An equipment frame stands on a mobile base and is bolted to it through two crosswise members. Design that member. Distances are from its middle.

- It fits between two side rails, 30 mm square, whose inner faces are 200 mm away on each side. An M8 screw through each side rail enters the end on its centre and reaches 14 mm in.
- It lies on two threaded steel pads at ±165 mm and is level with the side rails above and below.
- At each pad an M10 bolt comes down inside a steel sleeve, 13.8 mm across, with a 26 mm flange on top. The sleeve stands on the pad.
- The arm on the frame can rock it sideways with 122 N m; let one member take it all.
- Users want to clamp accessories to it anywhere.
- 100 a year.

Accessories anywhere means slots, so I saw this from 30 mm slotted profile in 6063-T6, the same height as the side rails. It is 400 mm long and anodised black.

The profile's hollow core is 6.8 mm, right for an M8 thread. Each end is tapped 17 mm deep for a screw that reaches 14 mm, so no bracket is needed at these joints.

The difficulty is the M10 bolts. Rocking pulls on them with 122/0.33 = 370 N, which is little, but the clamping force is far larger, and under a bolt head there are only the 2.2 mm lips of the slot. So I drill 14 mm straight through at ±165 mm. The steel sleeve fills the hole and takes the clamping force down to the pad, while its flange holds the rail. The hole's edge is 28 mm from the rail's end, which leaves 11 mm between it and the end thread.

The part in CadQuery (millimetres):

```python
"""Base rail. It runs along z, with z = 0 at its middle; +y is up."""

import cadquery as cq

POST_X = 165
GRID, SLOT, LIP, SLOT_DEPTH, CORE = 30, 8.2, 2.2, 9, 6.8
FRAME_W = 460
SPAN = FRAME_W - 2 * GRID
FRAME_SLEEVE = (14, 26, 3, 0.3)  # hole, flange, its thickness, and a nip that outlasts the profile's tolerance

half, neck, floor = GRID / 2, SLOT / 2, GRID / 2 - SLOT_DEPTH
slot = [(neck, half), (neck, half - LIP), (8.25, half - LIP), (8.25, 9.7), (4.55, floor)]
slot += [(-u, v) for u, v in slot[::-1]]
length = SPAN

part = cq.Workplane("XY").box(GRID, GRID, length).edges("|Z").fillet(1.5)

groove = cq.Workplane("XY").polyline(slot).close().extrude(length / 2, both=True)
for angle in (0, 90, 180, 270):
    part = part.cut(groove.rotate((0, 0, 0), (0, 0, 1), angle))

# Corner hollows and core
corner_pitch = 2 * (half - 3.4)
hollows = (
    cq.Workplane("XY")
    .rarray(corner_pitch, corner_pitch, 2, 2)
    .rect(3.2, 3.2)
    .extrude(length / 2, both=True)
)
core = cq.Workplane("XY").circle(CORE / 2).extrude(length / 2, both=True)
part = part.cut(hollows).cut(core)

# Tapped holes at the major diameter, one in each end
for end in (-length / 2, length / 2 - 17):
    part = part.cut(cq.Workplane("XY", origin=(0, 0, end)).circle(8 / 2).extrude(17))

# Cross holes for the frame sleeves
sleeve_holes = (
    cq.Workplane("XZ")
    .pushPoints([(0, -POST_X), (0, POST_X)])
    .circle(FRAME_SLEEVE[0] / 2)
    .extrude(GRID, both=True)
)
result = part.cut(sleeve_holes)
```
